The front housing of a gas regulator clamps the diaphragm and carries the adjusting screw. Heights are from the ledge under the diaphragm, toward the operator.

- Diaphragm: 0.08 thick, in a 32 mm recess, free inside 27.
- A nut, M33 × 1 outside and 29.1 bore, presses the bonnet down from height 2 and reaches up to 13. The bonnet must not turn meanwhile.
- Spring plate: 18 wide, upper edge at 3. If trapped gas lifts it, it must stop after 0.25.
- Range spring: 15 wide, from 3 to 23, up to 210 N; above it a plate of 15.8.
- Brass screw M8 × 1 with a 12 mm collar. Backed out, the collar's top stops at 27.5.
- Knob: 22.6 bore, rim at 22. It must stop at 19, after three turns; the underside of its hub is then at 33.5.
- A broken diaphragm must leak to the cabinet's exhaust.
- Dry side only; 1,200 a year.

Four of the requirements are stops or seats at exact heights, so the bonnet is turned, with its sealing land and screw thread in one chucking. It touches process gas only if the diaphragm breaks, and 304 is enough.

The foot bears on the diaphragm only from 27 to 27.5 diameter; the rest slopes back, by 0.2 at the rim. All the nut's force goes into that narrow ring. A flange of 31.9 up to height 2 takes the nut.

Inside, an 18.2 bore ends at 3.25 and narrows to 16, and this step catches the lifted spring plate after 0.25. The 16 bore guides the spring up to a roof at 27.5, where the screw's collar stops. Above lie 5.5 mm of M8 × 1 thread.

Outside, the 29 barrel ends at 19 and stops the knob's rim. A 22 nose runs on to 33, inside the knob, with two flats 19 apart to hold it while the nut is tightened. A 1.5 mm side hole vents a leak.

The part in CadQuery (millimetres):

```python
"""Regulator bonnet. Is held still by its flats while the nut clamps it. Its step backs the spring plate when trapped gas lifts the diaphragm. The ledge under the diaphragm lies at z = 12 here, so each z is 12 more than the height from the ledge."""

import cadquery as cq

FOIL = 0.08
LAND = 0.25
LAND_RELIEF = 0.2
VENT_D = 1.5
SPRING_POCKET = 18
REG_PILOT_Z = 14
REG_LEDGE_D = 32
REG_LEDGE_Z = 12
REG_CHAMBER_D = 27
OVERTRAVEL = 0.25
RANGE_SPRING_Z = 15
UPPER_PLATE_Z = 35
BONNET_ROOF = 39.5
BONNET_END = 45
BONNET_FLATS = 19
BONNET_FLATS_Z = 40
REG_VENT_Z = 27.5
BONNET_D = 29
BONNET_NOSE_D = 22
BONNET_SHOULDER = 31
ADJUST_THREAD = 8
RANGE_SPRING = (15, 2.5, UPPER_PLATE_Z - RANGE_SPRING_Z, 20.1, 3)


def stepped(start, *steps):
    """Round piece about z from start: each step is (diameter, to), or (diameter, diameter, to) for a cone."""
    points, z = [(0, start)], start
    for *sizes, to in steps:
        points += [p for p in ((sizes[0] / 2, z), (sizes[-1] / 2, to)) if p != points[-1]]
        z = to
    return cq.Workplane("XZ").polyline(points + [(0, z)]).close().revolve(360, (0, 0, 0), (0, 1, 0))


def spanner_flats(across, low, high):
    """What is milled from a round piece to leave two flats."""
    return (
        cq.Workplane("XY", origin=(0, 0, low))
        .pushPoints([(-across, 0), (across, 0)])
        .rect(across, 2 * across)
        .extrude(high - low)
    )


def sealing_land(chamber, ledge, foot):
    """The step that relieves a clamping face, so that all its force bears on a narrow ring of the diaphragm's rim."""
    return chamber + 2 * LAND, ledge - 0.1, foot + LAND_RELIEF


foot = REG_LEDGE_Z + FOIL
body = stepped(
    foot,
    sealing_land(REG_CHAMBER_D, REG_LEDGE_D, foot),
    (REG_LEDGE_D - 0.1, REG_PILOT_Z),
    (BONNET_D, BONNET_SHOULDER - 1),
    (BONNET_D, BONNET_D - 2, BONNET_SHOULDER),
    (BONNET_NOSE_D, BONNET_END),
)
bore = stepped(
    foot,
    (REG_CHAMBER_D, foot + 1),
    (SPRING_POCKET + 0.2, RANGE_SPRING_Z + OVERTRAVEL),
    (RANGE_SPRING[0] + 1, BONNET_ROOF),
    (ADJUST_THREAD, BONNET_END),
)
vent = cq.Workplane("XZ", origin=(0, 0, REG_VENT_Z)).circle(VENT_D / 2).extrude(BONNET_D)

result = (
    body
    .cut(bore)
    .cut(spanner_flats(BONNET_FLATS, BONNET_FLATS_Z, BONNET_END))
    .cut(vent)
)
```
